The side walls of a power module's housing must hold liquid silicone gel until it cures, and stay tight from −40 to 125 °C. Measured from the module's centre and cooling face, they stand on a 138 × 127 mm copper plate at z 5, glued and held by M4 × 6 screws with 9 mm washers at (±62.5, ±43). The plate's screw threads must stay free of gel. Ceramic plates fill ±51.5 × ±60.25 mm in the middle. M6 bolts with 12 mm washers need access at x ±62, y 0 and ±57. Gel comes up to z 17, a circuit board needs support at z 11.5 near (−59, −14), (59, ±14) and (59, −29), and a lid closes the top at z 25, centred by the inner wall. Nothing may pass 140 × 130 mm; 20,000 are needed a year.

Glass-filled PPS stays stiff enough at 125 °C and moulds in one shot. The outside is 140 × 130 mm at the foot. Walls have 1° of draft on both faces, from about 2.3 mm thick at the floor to 1.65 mm at the top.

A 1.5 mm floor lies on the copper plate. Its 106 × 122.5 mm window clears the ceramic by about 1.5 and 1 mm. Under it, a rebate 1.2 wide and 0.5 deep takes a bead of silicone adhesive.

Notches of 6.5 mm radius let the bolts and their 12 mm washers in from above. Inside, curved dams part the four screw wells from the gel, so nothing leaks through the threads. Each dam is 1.2 mm thick at the top and has a 0.5 mm radius at its root.

Four posts, 3.5 mm across, rise from the floor to z 11.5 and carry the board: one on the left, three on the right, all outside the window.

CAD program (CadQuery, mm):

```python
"""Frame."""

import cadquery as cq

WIDTH = 140
LENGTH = 130
BOLT_ROWS = 124
BOLT_PITCH = 57
PLATE_T = 5
SCREW_X = 62.5
SCREW_Y = 43
SCREW_HOLE = 4.5
SCREWS = [(s * SCREW_X, k * SCREW_Y) for s in (-1, 1) for k in (s, -s)]
SEAM_Z = 25
NOTCH_R = 6.5
DRAFT = 1
RIM = 2
FLOOR_T = 1.5
CORNER_R = 1
ROOT_R = 0.5
WINDOW_W, WINDOW_L = 106, 122.5  # opening in the frame's floor
BEAD_W, BEAD_T = 1.2, 0.5  # rebate round that opening for the silicone bead
DAM_R, DAM_T = 5.5, 1.2  # at the seam; dams keep the gel from the screws' open threads, and their roots clear the washers
BOARD_Z = 11.5
POST_D, POSTS = 3.5, [(-59, -14), (59, 14), (59, -14), (59, -29)]


def rounded_rect(width, length, r):
    return cq.Sketch().rect(width, length).vertices().fillet(r).reset()


def housing_outline(inset):
    """The housing's plan, notched round the six bolt heads."""
    r = NOTCH_R + inset
    return (
        cq.Sketch()
        .rect(WIDTH - 2 * inset, LENGTH - 2 * inset)
        .push([(-BOLT_ROWS / 2 - 2 * r, 0), (BOLT_ROWS / 2 + 2 * r, 0)])
        .slot(4 * r, 2 * r, mode="s")
        .reset()
        .rarray(BOLT_ROWS + 4 * r, 2 * BOLT_PITCH + 4 * r, 2, 2)
        .face(rounded_rect(6 * r, 6 * r, r), mode="s")
        .reset()
    )


def dam_outline(r):
    """The four corners, out to r beyond the frame screws."""
    corner = rounded_rect(WIDTH - 2 * (SCREW_X - r), LENGTH - 2 * (SCREW_Y - r), r)
    return cq.Sketch().rarray(WIDTH, LENGTH, 2, 2).face(corner).reset()


def bead_rebate():
    return (
        cq.Workplane("XY", origin=(0, 0, PLATE_T))
        .placeSketch(rounded_rect(WINDOW_W + 2 * BEAD_W, WINDOW_L + 2 * BEAD_W, CORNER_R + BEAD_W))
        .extrude(BEAD_T, taper=3 * DRAFT)
    )


def frame_room(face, floor_z):
    """A drafted pocket, one corner radius larger than face, with every inside corner rounded."""
    return (
        cq.Workplane("XY", origin=(0, 0, SEAM_Z))
        .newObject([face.outerWire().moved(cq.Location((0, 0, SEAM_Z)))])
        .toPending()
        .offset2D(CORNER_R)
        .extrude(floor_z - SEAM_Z, taper=DRAFT)
        .faces("<Z")
        .edges()
        .fillet(ROOT_R)
    )


floor_z = PLATE_T + FLOOR_T
# the dams part the gel's room from four screw wells
dams = dam_outline(DAM_R + DAM_T + CORNER_R).face(dam_outline(DAM_R - CORNER_R), mode="s")
plan = housing_outline(RIM + CORNER_R).face(dams, mode="s")

frame = (
    cq.Workplane("XY", origin=(0, 0, PLATE_T))
    .placeSketch(housing_outline(0))
    .extrude(SEAM_Z - PLATE_T, taper=DRAFT)
)
for face in plan:
    frame = frame.cut(frame_room(face, floor_z))
frame = frame.cut(bead_rebate())

window = (
    cq.Workplane("XY", origin=(0, 0, floor_z + ROOT_R))
    .placeSketch(rounded_rect(WINDOW_W, WINDOW_L, CORNER_R))
    .extrude(-FLOOR_T - ROOT_R, taper=DRAFT)
)
screw_holes = (
    cq.Workplane("XY", origin=(0, 0, floor_z + ROOT_R))
    .pushPoints(SCREWS)
    .circle(SCREW_HOLE / 2)
    .extrude(-FLOOR_T - ROOT_R, taper=DRAFT)
)
frame = frame.cut(window).cut(screw_holes)

posts = (
    cq.Workplane("XY", origin=(0, 0, floor_z))
    .pushPoints(POSTS)
    .circle(POST_D / 2)
    .extrude(BOARD_Z - floor_z, taper=DRAFT)
)
frame = (
    frame.union(posts)
    .edges()
    .filter(lambda e: any((e.Center() - cq.Vector(x, y, floor_z)).Length < 0.01 for x, y in POSTS))
    .fillet(ROOT_R)
)

result = frame
```
